In each side of a patrol robot is an equipment bay between two steered wheels. This part keeps spray and hands out of it, and carries small boxes. From the robot's centre: x outward, y along, z above the ground.

- It is screwed to a plate whose face is at x 122.5, with M5 threads at y ±177, z 176 and 236.
- Wheels and their leads sweep a radius of 94 about (216, ±252).
- Boxes of up to 0.3 kg need M4 threads at x 212, y -130, -14, 39 and 129.
- A removable skirt is screwed up against its underside, at z 147, with M4 at x 252, y ±105. Parts of the skirt begin at x 263.
- Cover screws above it, at x 251, y -130, 0 and 130, are driven from below.
- Water must not collect.
- 120 a year.

A trough does all of this in one piece: a floor for boxes and skirt, and a wall toward each wheel. It is 5052 sheet, 1.9 mm thick, cut by laser, bent and powder-coated. Aluminium doesn't rust where stones chip the coat.

The walls are 307 mm apart inside, which leaves 2.6 mm to the sweep of the wheels' leads. They rise to z 260. At the frame each wall turns out into a flange, 80 mm high, with two 5.5 mm holes for the M5 screws.

The floor runs out to x 261, 2 mm short of the skirt's parts. It stops short of the frame, so water drains along its inner edge. Up to six clinch nuts take the boxes' and the skirt's screws, since the sheet is too thin for good M4 threads. Three 11 mm holes let a driver reach the cover screws above. Flanges are bent first, then the walls.

CAD program (FreeCAD, mm):

```python
"""Splash guard."""

import FreeCAD as App
import Part
from FreeCAD import Vector

THIN = 1.9
PLATE = 4.76
TUBE = 25.4
WALL = 3  # formed and printed covers
WHEELBASE = 504
CHASSIS = (270, 380, 80)  # half width, half length, corner radius
SKIRT_SCREW_AT = (252, 105)
STEER_PLATE_Z = (293, 302)
FRAME_TOP = STEER_PLATE_Z[0] - PLATE
RAIL_X = 105
RAIL_Z = 123
CROSS_OFFSET = 75
CROSS_Y = (WHEELBASE / 2 - CROSS_OFFSET, WHEELBASE / 2 + CROSS_OFFSET)
UPRIGHT_Z = (RAIL_Z + TUBE, FRAME_TOP - TUBE)
BAY_Z = sum(UPRIGHT_Z) / 2
BAY_SCREW_PITCH = 60
GUARD_W, GUARD_OUT, GUARD_Z, GUARD_FLANGE = 307, 261, (147, 260), (188, 80)
PANEL_BLOCK_REACH = 16
BEND_R = 2
GUARD_UNITS = {"Brake chopper": (212, -72), "Release converter": (212, 84)}  # on the left splash guard's floor; on the right one, the fuse block takes the chopper's place
UNITS = {"Brake chopper": (100, 56, 28, 1), "Release converter": (74, 56, 24, 3)}
EAR = 8


def folded(points, way, inside, outside):
    """Extrudes the section of a sheet, and rounds its bends at the inside and outside corners."""
    sheet = Part.Face(Part.makePolygon(points + points[:1])).extrude(way)
    for r, corners in ((BEND_R, inside), (BEND_R + THIN, outside)):
        middles = [corner + way * 0.5 for corner in corners]
        sheet = sheet.makeFillet(r, [e for e in sheet.Edges if any(e.CenterOfMass.isEqual(m, 1e-4) for m in middles)])
    return sheet


def holes(spots, d, way):
    """Cutters for holes of diameter d through the thin sheet, from spots on its face."""
    return [Part.makeCylinder(d / 2, THIN + 2, spot - way, way) for spot in spots]


CLINCH_HOLE = {4: 5.4, 5: 6.4, 6: 8.7}


def ears(name, at=(0, 0)):
    """The screw holes in the two ears of a bought box."""
    return [(at[0] + side * (UNITS[name][0] / 2 + EAR), at[1]) for side in (-1, 1)]


BAY_SCREWS = [(a * CROSS_Y[0], b * BAY_SCREW_PITCH / 2) for a, b in ((-1, -1), (1, -1), (1, 1), (-1, 1))]
GUARD_SCREWS = [(x, y + along) for name, (x, y) in GUARD_UNITS.items() for along, _ in ears(name)]
SKIRT_SCREWS = [(SKIRT_SCREW_AT[0], side * SKIRT_SCREW_AT[1]) for side in (-1, 1)]


def make_splash_guard():
    """Shields a bay from the wheels' spray and from hands, and takes the skirt's screws; all that stands in the bay is sealed."""
    (z0, z1), (reach, high), face = GUARD_Z, GUARD_FLANGE, RAIL_X + TUBE / 2 + PLATE
    inner, outer, root = GUARD_W / 2, GUARD_W / 2 + THIN, face + THIN + BEND_R + 0.01

    # floor and side walls
    section = [Vector(root, y, z) for y, z in (
        (-outer, z0), (outer, z0), (outer, z1), (inner, z1),
        (inner, z0 + THIN), (-inner, z0 + THIN), (-inner, z1), (-outer, z1))]
    tray = folded(section, Vector(GUARD_OUT - root, 0, 0), section[4:6], section[:2])

    # flanges
    section = [Vector(x, y, BAY_Z - high / 2) for x, y in (
        (face, inner), (root + 5, inner), (root + 5, outer),
        (face + THIN, outer), (face + THIN, reach), (face, reach))]
    flange = folded(section, Vector(0, 0, high), section[3:4], section[:1])
    guard = tray.multiFuse([flange, flange.mirror(Vector(0, 0, 0), Vector(0, 1, 0))]).removeSplitter()

    cutters = holes([Vector(face, y, BAY_Z + z) for y, z in BAY_SCREWS], 5.5, Vector(1, 0, 0))
    for d, spots in {11: side_panel_blocks(), CLINCH_HOLE[4]: GUARD_SCREWS + SKIRT_SCREWS}.items():
        cutters += holes([Vector(x, y, z0) for x, y in spots], d, Vector(0, 0, 1))
    return guard.cut(cutters)


def side_panel_blocks():
    """On the left side panel: three along it."""
    return [(CHASSIS[0] - WALL - PANEL_BLOCK_REACH, y) for y in (-130, 0, 130)]


result = make_splash_guard()
Part.show(result)
```
